This axle turns the two rear wheels of a robot's track, and 50 are needed a year. Measured from the middle of its two main ball bearings, which have a 12 mm bore and together fill 8 mm each way, a wheel hub lies on each side from 8 to 36 mm; toward the hull follow a chain sprocket's hub from 36 to 56 mm and a 5 mm wide steadying bearing from 57.5 to 62.5 mm, with the hull's wall at 63.5 mm. All bores are 12 mm, and the hubs have keyways 4 mm wide and 1.8 mm deep. The chain brings 12 N m, 25 at peak, both wheels drive one toothed belt so their teeth must line up, and mud and water reach the axle.

All but the steadying bearing can be clamped in one stack. A 16 mm collar, 1 mm thick, stops the sprocket at 56 mm. Sprocket, inner wheel, bearings and outer wheel follow, and a screw in an M5 thread at the outer end pulls them together. That end stops at 35.5 mm, 0.5 mm inside the last hub, so the screw's washer presses on the hub and not on the axle.

One 45 mm key seat serves sprocket and inner wheel, and a 25 mm seat the outer wheel. Both lie on the same side, which lines up the teeth. Beside a seat 2.5 mm deep the section has a torsion modulus of about 302 mm³, so 25 N m gives 83 MPa before any notch effect.

I turn it from 303 stainless against mud and water: first from the collar's end, then against the tailstock. The seats are milled, and the diameter is ground for the bearings.

The model, in build123d:

```python
"""Drive axle."""

from math import hypot
from build123d import *

PITCH = {2: 0.4, 2.5: 0.45, 3: 0.5, 4: 0.7, 5: 0.8, 6: 1, 8: 1.25}
CORE = {2: 1.6, 2.5: 2.05, 3: 2.5, 4: 3.3, 5: 4.2, 6: 5, 8: 6.8}
LEAD_IN = 0.5
HULL_W = 218
WIDTH = 430
BELT_W = 85
TRACK_X = (WIDTH - BELT_W) / 2
AXLE_D = 12
DRIVE_WEB = 36
AXLE_SPROCKET_L = 20
AXLE_KEY, OUTER_KEY, MOTOR_KEY = ((4, length, 2.5, 1.8) for length in (45, 25, 10))  # DIN 6885: width, length, depth in shaft and hub
AXLE_KEYS = {"Axle key": (AXLE_KEY, -32), "Outer axle key": (OUTER_KEY, 22)}  # and their middles; both rear wheels drive the belt
STEADY_FLOOR = 1
COLLAR_D = 16
COLLAR_T = 1
DRIVE_AXLE_ENDS = (HULL_W / 2 - TRACK_X + STEADY_FLOOR, DRIVE_WEB - 0.5)
COLLAR = (-DRIVE_WEB - AXLE_SPROCKET_L - COLLAR_T, -DRIVE_WEB - AXLE_SPROCKET_L)
DRIVE_AXLE_SECTION = [(0, DRIVE_AXLE_ENDS[0]), (AXLE_D / 2, DRIVE_AXLE_ENDS[0], LEAD_IN), (AXLE_D / 2, COLLAR[0]), (COLLAR_D / 2, COLLAR[0]), (COLLAR_D / 2, COLLAR[1]),
                      (AXLE_D / 2, COLLAR[1]), (AXLE_D / 2, DRIVE_AXLE_ENDS[1], LEAD_IN), (0, DRIVE_AXLE_ENDS[1])]
PX = (1, 0, 0)
PZ = (0, 0, 1)
BELOW = (Align.CENTER, Align.CENTER, Align.MAX)


def at(way, points):
    """Places on a face that looks along way."""
    return [Plane(p, z_dir=way).location for p in points]


def on_top(z, points):
    return at(PZ, [(x, y, z) for x, y in points])


def drilled(places, d, depth, mouth=0):
    with Locations(*places):
        Cylinder(d / 2, depth, align=BELOW, mode=Mode.SUBTRACT)
        if mouth:
            Cone(d / 2, d / 2 + mouth, mouth, align=BELOW, mode=Mode.SUBTRACT)


def tapped(places, d, depth):
    """A blind thread, with room for the tap's lead under it."""
    drilled(places, CORE[d], depth + 2 * PITCH[d])
    drilled(places, d, depth)


def chamfered(section):
    """The corners of a half section, with its chamfers worked in."""
    corners = []
    for before, (r, z, *size), after in zip(section[-1:] + section[:-1], section, section[1:] + section[:1]):
        for other in (before, after) if size else ():
            share = size[0] / hypot(other[0] - r, other[1] - z)
            corners.append((r + (other[0] - r) * share, z + (other[1] - z) * share))
        corners += [] if size else [(r, z)]
    return corners


def half_section(section):
    with BuildSketch(Plane.XZ) as sketch:
        with BuildLine():
            Polyline(*chamfered(section), close=True)
        make_face()
    return sketch.sketch


def key_seat(key, shaft_d, z, side=1):
    """A closed keyway on the +x or -x side of a shaft."""
    with BuildSketch(Plane((side * (shaft_d / 2 - key[2]), 0, z), x_dir=PZ, z_dir=PX)) as sketch:
        SlotOverall(key[1], key[0])
    extrude(sketch.sketch, amount=key[2], dir=(side, 0, 0), mode=Mode.SUBTRACT)


AXLE_THREAD = 13

with BuildPart() as axle:
    revolve(half_section(DRIVE_AXLE_SECTION), Axis.Z)
    tapped(on_top(DRIVE_AXLE_ENDS[1], [(0, 0)]), 5, AXLE_THREAD)
    for key, middle in AXLE_KEYS.values():
        key_seat(key, AXLE_D, middle)

result = axle.part
```
